- Holds eight finger servos in a robot's forearm; sixteen tendon housings start from it.
- One piece must fit front and back of left and right forearms: 16 a year.
- Datum: wrist axis on the forearm's centre line; y outward, z up.
- Servos 20 × 34 × 23, with the output 9.5 mm from one end; each spool, Ø14, stands 9.5 mm above its servo's face, and its tendons leave 5.75 mm to either side of its axis, 4.4 and 8 mm above that face.
- Room: |x| under 43, y from 20.2 to 50, z from 35 to 139, its outer corners rounded to R23. Further in, |x| under 36.8, y from 14.2, z from 39; only the stops named below may reach in to y = 11.
- Seats in the forearm at y = 20.2, screws at x = ±39.8, z = 42 and 132.
- Housings end in Ø2.5 ferrules and go on downward. Tendons must clear the spools below. Pull 52 N rated, 160 N at stall.
- The wrist servo ends at |x| = 22.5 and a post at |x| = 33.5, on sides that change with the hand. Both stand from z = 51 up, reach out to y = 14.2 and need a stop behind them.
- An M3 screw along y at |x| = 10, z = 45.5 tightens the belt.
- Ribs on the forearm's cover, at |x| = 29, keep the servos in their pockets. Its catches need the room beyond |x| = 40.5 at z = 91 to 99 and 114 to 122.

Eight pockets, sixteen seats with slanted eyes and one shape for four positions point to a powder print in PA12. Only the ferrules' seats are worked after it: drawn at Ø2.5, they have no play on ferrules of the same size, and holes so small print tight. A flat-ended reamer opens them to Ø2.6, down to their floors.

The servos stand in two columns of four. At a pitch of 22 mm, with 0.15 mm of play a side, 1.7 mm of wall stays between the pockets. Their floors are 2.1 mm thick and open for the plugs.

Below is a comb, 9.5 mm thick, with a 3 mm deep seat for each ferrule. The seats fan out sideways, so that tendons from the upper rows pass beside the lower spools. Each eye beyond a seat is flared toward its spool, and the tendon doesn't rub on it.

Stops for servo and post, and holes for the M3 insert, are there on both sides, which makes the piece fit either hand.

The weak spot is the seats' floor, about 3.7 mm²: 14 MPa at the rated pull, but 43 MPa at stall, close to the nylon's limit.

The model, in build123d:

```python
"""Servo rack. The origin is the arm's shoulder centre: the brief's z is the z used here plus 623."""

import math
from functools import cache
from build123d import *

WRIST_Z = -623
TAP_CLEAR = 3.3
INSERT = {3: 4, 4: 5}  # holes for heat-set inserts
PRINT_PLAY = 0.2
SEAT_T = 2.5
SMALL_SERVO = (9.5, 24.5, 20, 23)  # from the output to the near end and the far end, width, depth
LARGE_SERVO = (11.25, 35.25, 28.5, 34)
SMALL_HORN = (16, 3)
SERVO_PLAY = 0.15
RACK_Y, RACK_FLOOR, RACK_DEPTH, RACK_FLANGE_Y = 14.4, 2.1, 20, 20.2
SERVO_X, SERVO_ROWS = 10.5, [-497 - 22 * k for k in range(4)]
SERVO_FACE_Y = RACK_Y + RACK_FLOOR + SMALL_SERVO[3]
RACK_SCREWS = [(x, z) for x in (-39.8, 39.8) for z in (-491, -581)]
WINDER_CORE = 11
WINDER_GROOVES = (1.4, 5)
TENDON_D = 0.5
LINER_SEAT, LINER_EYE = (2.5, 3), (1.2, 2.2)  # a ferrule's seat: diameter, depth; the eye beyond it, which the tendon doesn't touch: diameter at both ends
WINDER_R = (WINDER_CORE + TENDON_D) / 2
COMB_W, COMB_Y, COMB_BOTTOM, COMB_LEVELS = 54, 49.4, -583, (43.9, 47.3)
COMB_X = {1: (23.2, 23.2, 19.8, 16.4), -1: (-4.8, -1.4, 2, 5.4)}  # seats for each row's outer and inner tendon, fanned so that they clear the spools below
BELT_SPAN = 62.65
WRIST_SERVO_AT = (11.5, WRIST_Z + BELT_SPAN)
POST_X = 28.5
POST_T = 5
POST_TOP = 14
WEDGE_SCREW = (10, -577.5)
RACK_LUG, RACK_LUG_FOOT = (3, 2.4), -572  # lugs behind the wrist servo and the post: thickness, height
CUT = Mode.SUBTRACT


def rod(d, a, b, end_d=None):
    """A round bar or cone from point a to point b."""
    a, b = Vector(a), Vector(b)
    plane = Plane(a, z_dir=b - a)
    return Solid.make_cylinder(d / 2, (b - a).length, plane) if end_d is None else Solid.make_cone(d / 2, end_d / 2, (b - a).length, plane)


def spot(axis, level, u, v):
    """The point at that level along an axis; u and v are the two other coordinates in the order x, y, z."""
    return {"X": (level, u, v), "Y": (u, level, v), "Z": (u, v, level)}[axis]


def rods(axis, a, b, d, places=((0, 0),)):
    """Round bars along an axis from level a to level b."""
    return [rod(d, spot(axis, a, *p), spot(axis, b, *p)) for p in places]


def flat_list(shapes):
    return [shape for entry in shapes for shape in (entry if isinstance(entry, list) else [entry])]


def cut(*shapes):
    add(flat_list(shapes), mode=CUT)


def block(x0, x1, y0, y1, z0, z1):
    low, high = Vector(min(x0, x1), min(y0, y1), min(z0, z1)), Vector(max(x0, x1), max(y0, y1), max(z0, z1))
    return Solid.make_box(*(high - low), Plane(low))


def corners(points, r=0):
    """Start, middle, end and radius of each corner of a polygon of (u, v) or (u, v, radius)."""
    out = []
    for before, here, after in zip(points[-1:] + points[:-1], points, points[1:] + points[:1]):
        radius, p = here[2] if len(here) > 2 else r, Vector(here[:2])
        u, v = (Vector(before[:2]) - p).normalized(), (Vector(after[:2]) - p).normalized()
        half = math.radians(u.get_angle(v)) / 2
        leg, middle = radius / math.tan(half), radius / math.sin(half) - radius
        out.append((p + u * leg, p + (u + v).normalized() * middle, p + v * leg, radius) if radius else (p, p, p, 0))
    return out


def outline(axis, level, points, r=0):
    """A closed sketch with rounded corners, square to an axis."""
    bends = [[spot(axis, level, p.X, p.Y) for p in c[:3]] + [c[3]] for c in corners(points, r)]
    edges = []
    for (a, m, b, radius), following in zip(bends, bends[1:] + bends[:1]):
        if radius:
            edges.append(Edge.make_three_point_arc(a, m, b))
        if math.dist(b, following[0]) > 1e-6:
            edges.append(Edge.make_line(b, following[0]))
    return Wire(edges)


def slab(axis, a, b, points, r=0):
    """That sketch, extruded from level a to level b."""
    return Solid.extrude(Face(outline(axis, a, points, r)), Vector(spot(axis, b - a, 0, 0)))


def oblong(w, h, u=0, v=0):
    return [(u - w / 2, v - h / 2), (u + w / 2, v - h / 2), (u + w / 2, v + h / 2), (u - w / 2, v + h / 2)]


def both(half):
    """An outline from its +x half."""
    return half + [(-p[0], *p[1:]) for p in half[::-1]]


def paired(rows):
    """Each row, and its mirror image in x."""
    return [(side * row[0], *row[1:]) for row in rows for side in (1, -1)]


def liner_seat(mouth, back, ahead):
    """A housing comes from the direction back, and its ferrule butts on the floor of its seat; the tendon goes on through a flared eye, to the point ahead."""
    start = mouth + (mouth - ahead).normalized() / 2
    return [rod(LINER_SEAT[0], mouth, mouth + back * (LINER_SEAT[1] + 2)), rod(LINER_EYE[0], start, ahead, LINER_EYE[1])]


def comb_seats():
    """For each tendon of a rack, by side, row and way (1 is the outer one): where it leaves its spool, and where it enters its housing."""
    found = {}
    for side in (1, -1):
        for way, groove, level in zip((1, -1), WINDER_GROOVES[::side], COMB_LEVELS[::side]):
            for row, z in enumerate(SERVO_ROWS):
                leaves = Vector(side * (SERVO_X + way * WINDER_R), SERVO_FACE_Y + SMALL_HORN[1] + groove, z)
                found[side, row, way] = leaves, Vector(side * COMB_X[way][row], COMB_LEVELS[row] if way > 0 and row < 2 else level, COMB_BOTTOM + LINER_SEAT[1])
    return found


@cache
def make_servo_rack():
    """Pockets for eight finger servos on the +y side of the forearm, and the comb in which their Bowden housings start."""
    (near, far, width, _), (lug_t, lug_h) = SMALL_SERVO, RACK_LUG
    half, top, bottom = SERVO_X + far + 1.7, SERVO_ROWS[0] + 12, SERVO_ROWS[-1] - 12
    servos = [(way, z) for z in SERVO_ROWS for way in (1, -1)]
    lugs = [(LARGE_SERVO[3] - WRIST_SERVO_AT[0] + SERVO_PLAY, SERVO_ROWS[-1] - 6), (POST_X + POST_T + PRINT_PLAY, WRIST_SERVO_AT[1] + POST_TOP)]
    with BuildPart() as part:
        add(block(-half, half, RACK_Y, RACK_Y + RACK_DEPTH, bottom, top))
        add(slab("Z", COMB_BOTTOM, bottom + 1.5, both([(COMB_W / 2, COMB_Y, 4), (COMB_W / 2, RACK_Y)])))
        add([block(x - math.copysign(7, x), x + math.copysign(3, x), RACK_FLANGE_Y, RACK_FLANGE_Y + SEAT_T, z - 4, z + (4 if z > bottom else 40)) for x, z in RACK_SCREWS])  # flanges
        add([block(x, x + math.copysign(lug_t, x), RACK_Y - lug_h, RACK_Y, RACK_LUG_FOOT, z) for x, z in paired(lugs)])  # stops behind the wrist servo and the post
        cut([slab("Y", RACK_Y + RACK_FLOOR, 40, oblong(near + far + 2 * SERVO_PLAY, width + 2 * SERVO_PLAY, way * (SERVO_X + (far - near) / 2), z)) for way, z in servos])
        cut([slab("Y", RACK_Y, 40, oblong(22, 12, way * (SERVO_X + 10), z), 2) for way, z in servos])  # for their plugs
        cut(rods("Y", RACK_FLANGE_Y, 30, TAP_CLEAR, RACK_SCREWS), rods("Y", RACK_Y, COMB_Y, INSERT[3], paired([WEDGE_SCREW])))
        cut(*(liner_seat(mouth, Vector(0, 0, -1), mouth + (leaves - mouth).normalized() * 7.5) for leaves, mouth in comb_seats().values()))
    return part.part


result = make_servo_rack()
```
